Arm inside a switch's end wall. It turns with the handle's hub, swings the toggle, ends the handle's travel and lets a pawl block it.

- Datum: hub axis and the wall's inner face. Angles at OFF, from the duct's direction, upward positive; ON is 78° lower.
- Hub face: 0.2 mm off the wall; two 5 mm rivets 8 mm either side of the axis, in line with the stud.
- Drive stud: riveted on at 55 mm radius, 129°, pointing away from the wall.
- Fixed stop rivet: 6 mm shank, 33 mm radius, 39°; its head's underside is 3.4 mm off the wall.
- Door pawl: with the door open, its nose drops to 24 mm radius, end face radial at -134°, and must stop the arm after 32°. With the door shut it stays outside 32 mm.
- Loads: 15.7 N·m at stud or stop; 9.5 N·m at the pawl.
- 3,000 a year, indoors.

One flat plate can do all four jobs, so I laser cut it from 3 mm S355, countersink it for the stud and zinc plate it. Between the wall and the stop rivet's head it has 0.4 mm of play.

A curved slot, 6.2 mm wide at 33 mm radius, spans 78° between end centres, so its two ends are the handle's stops. Each takes 15.7 / 0.033 = 476 N on 6 × 3 mm, or 26 MPa.

The cam's rim is 30 mm in radius and passes under the pawl with the door shut. It steps down to 24 mm, where the nose drops in. The step is radial, like the nose's end, and meets it after 32°: 9.5 / 0.027 = 350 N on 18 mm², about 20 MPa.

The stud's arm is 20 mm wide. The slot's end cuts into it and leaves 13.8 mm on one side. That strip alone would see 285 × 22.7 / (3 × 13.8² / 6) = 68 MPa.

The stud's hole is countersunk on the wall side, where only 0.2 mm is free.

CAD program (build123d, mm):

```python
"""Drive arm. Its stud swings the lever's fork; the ends of its curved slot stop the handle; its cam's step meets the door pawl.

Drawn from the wall's side, with the hub axis as z: the face at z = 3 lies 0.2 off the wall.
Y points to the stud, at 129 degrees in the brief; an angle a here is 219 - a there."""

from math import asin, atan2, cos, degrees, radians, sin
from build123d import *

PLATE = 3  # the arm's thickness
PLAY = 0.2
PIN_D = 6
STUD_TAIL = 6
SINK = 0.25
PIN_HOLE = PIN_D + PLAY
RIVET_HOLE = 5.1
HASP = (-131, 132.5)
PAWL_BARS = 32
CAM_R = 30
CAM_STEP = 6
HUB = (-85, 130)
HANDLE_TILT = 39
HUB_RIVETS = [(0, -8), (0, 8)]
HANDLE_STOP_R = 33
ARM_R = 55


def polar(radius, angle):
    return Vector(radius * cos(radians(angle)), radius * sin(radians(angle)))


def turned(point, angle):
    return Vector(point).rotate(Axis.Z, angle)


def heading(way):
    return degrees(atan2(way.Y, way.X))


TO_HUB = Vector(HUB) - HASP
PAWL_IN = heading(TO_HUB) - degrees(asin(CAM_R / TO_HUB.length))


def discs(points, d, mode=Mode.SUBTRACT):
    with Locations(*points):
        Circle(d / 2, mode=mode)


def slot(start, end, width, mode=Mode.SUBTRACT):
    SlotCenterPoint((Vector(start) + Vector(end)) / 2, end, width, mode=mode)


def swing_slot(centre, pin, angle, width, mode=Mode.SUBTRACT):
    """The track of a pin that swings about a centre."""
    SlotArc(Edge.make_three_point_arc(*[Vector(centre) + turned(pin, angle * n / 2) for n in range(3)]), width, mode=mode)


def sunk_holes(points, z, tail):
    """Holes in which a rivet's tail is set flush."""
    with Locations(*[Vector(point) + (0, 0, z) for point in points]):
        CounterSinkHole(tail / 2 + 0.05, tail * (0.5 + SINK), counter_sink_angle=90)


step = HANDLE_TILT - PAWL_IN - PAWL_BARS - 90
with BuildPart() as part:
    with BuildSketch():
        Circle(CAM_R)
        Polygon((0, 0), polar(3 * CAM_R, step), (0, 3 * CAM_R), align=None, mode=Mode.SUBTRACT)
        Circle(CAM_R - CAM_STEP)
        slot((0, 0), (0, ARM_R), 20, Mode.ADD)
        swing_slot((0, 0), (5 - HANDLE_STOP_R, 0), -2 * HANDLE_TILT, 30, Mode.ADD)
        swing_slot((0, 0), (-HANDLE_STOP_R, 0), -2 * HANDLE_TILT, PIN_HOLE)
        discs(HUB_RIVETS, RIVET_HOLE)
    extrude(amount=PLATE)
    sunk_holes([(0, ARM_R)], PLATE, STUD_TAIL)

result = part.part
```
